A rover's outdoor radio has to hang under a sloping brace.
- Datum: the brace's axis, z. x points to its underside, y outward from the vehicle.
- Brace: 20 mm square, with a 6 mm T-slot for M5 along the middle of each face. The inboard face is free.
- Radio: 27 mm along x, 46 mm along y, corners of 10 mm radius, 215 mm long along z. Its middle lies at x = 34, y = 15. It has one M4 thread in the face away from the brace, 85 mm from its lower end. Two stick aerials splay from its upper end, and its cable plugs into the lower one.
- Mass 190 g; jolts of 5 g.
- The radio must come out without taking the mount off.
- Full sun, sand, up to 35 °C.
- 2 a year.

With two a year and an odd offset, I print it. ASA stands the sun. The whole outline is one section, 40 mm long, so it prints standing on its end without support.

A loop with walls of about 4 mm surrounds the radio. Its opening is wider than the radio by 0.3 mm at each side along y, and by 0.2 mm at each side along x. It is also shifted by 0.2 mm toward the brace, so the radio touches the far wall and the M4 screw there pulls it tight; the 0.4 mm of play is all on the near side. With that screw out and the cable unplugged, the radio slides out upward along the brace; the aerials would not pass the loop the other way.

A 5 mm plate lies on the brace's inboard face and takes two M5 screws, 23 mm apart, into its slot. The body stays 0.3 mm off the underside, so only one face has to fit. A 5 g jolt is 0.19 x 49 = 9.3 N, about 0.3 N m at the brace, which is light work for both screws.

CAD program (build123d, mm):

```python
"""Radio collar. Built about the brace's axis z: x runs to its underside, y outward."""

from collections import namedtuple
from math import radians, tan
from build123d import *

MOUNT_T = 5
RADIO_OFFSET = (15, 34)
PITCH = {3: 0.5, 4: 0.7, 5: 0.8, 6: 1, 8: 1.25, 16: 1.5}
CLEAR = {3: 3.4, 4: 4.5, 5: 5.5, 8: 8.2}
X, Y, Z = Vector(1, 0, 0), Vector(0, 1, 0), Vector(0, 0, 1)
CUT = Mode.SUBTRACT


def frame(at, z=Z, x=None):
    return Location(Plane(origin=at, x_dir=x, z_dir=z))


Bore = namedtuple("Bore", "at along d depth tap blind sink")


def drilled(d, points, along, depth, blind=False):
    return [Bore(Vector(p), Vector(along), d, depth, 0, blind, 0) for p in points]


def full_depth(hole):
    """How deep the drill's full diameter goes: three pitches past a blind thread."""
    return hole.depth + (3 * PITCH[hole.tap] if hole.tap and hole.blind else 0)


def bore(holes):
    """Cuts a table of holes into the part that is being built."""
    tools = []
    for h in holes:
        r, deep = h.d / 2, full_depth(h)
        wall = [(h.sink / 2, 0), (r, h.sink / 2 - r)] if h.sink else [((h.tap or h.d) / 2, 0)]
        wall += [((h.tap or h.d) / 2, h.depth)] + ([(r, h.depth), (r, deep)] if deep > h.depth else [])
        point = deep + (r * tan(radians(31)) if h.blind else 0)
        section = Face(Wire.make_polygon([(u, 0, w) for u, w in [(0, 0), *wall, (0, point)]]))
        tools.append(Solid.revolve(section, 360, Axis.Z).moved(frame(h.at, h.along)))
    add(tools, mode=CUT)


def polygon(points, mode=Mode.ADD):
    """A polygon through points listed either way round."""
    area = sum(a[0] * b[1] - a[1] * b[0] for a, b in zip(points, points[1:] + points[:1]))
    return Polygon(*(points if area > 0 else points[::-1]), align=None, mode=mode)


RADIO, RADIO_SCREW_Z = (46, 27), (-11.5, 11.5)

aside, below = RADIO_OFFSET
with BuildPart() as collar:
    with BuildSketch():
        with Locations((below, aside)):
            RectangleRounded(RADIO[1] + 8, RADIO[0] + 8, 14)
        polygon([(-10, -10), (-10, -10 - MOUNT_T), (14, -10 - MOUNT_T), (below, aside - RADIO[0] / 2 - 3), (below, 10), (10.3, 10), (10.3, -10)])
        with Locations((below - 0.2, aside)):
            RectangleRounded(RADIO[1] + 0.4, RADIO[0] + 0.6, 10, mode=CUT)
    extrude(amount=20, both=True)
    bore(drilled(CLEAR[5], [(0, -10 - MOUNT_T, z) for z in RADIO_SCREW_Z], Y, MOUNT_T) + drilled(CLEAR[4], [(below + RADIO[1] / 2 + 4, aside, 0)], -X, 4))

result = collar.part
```
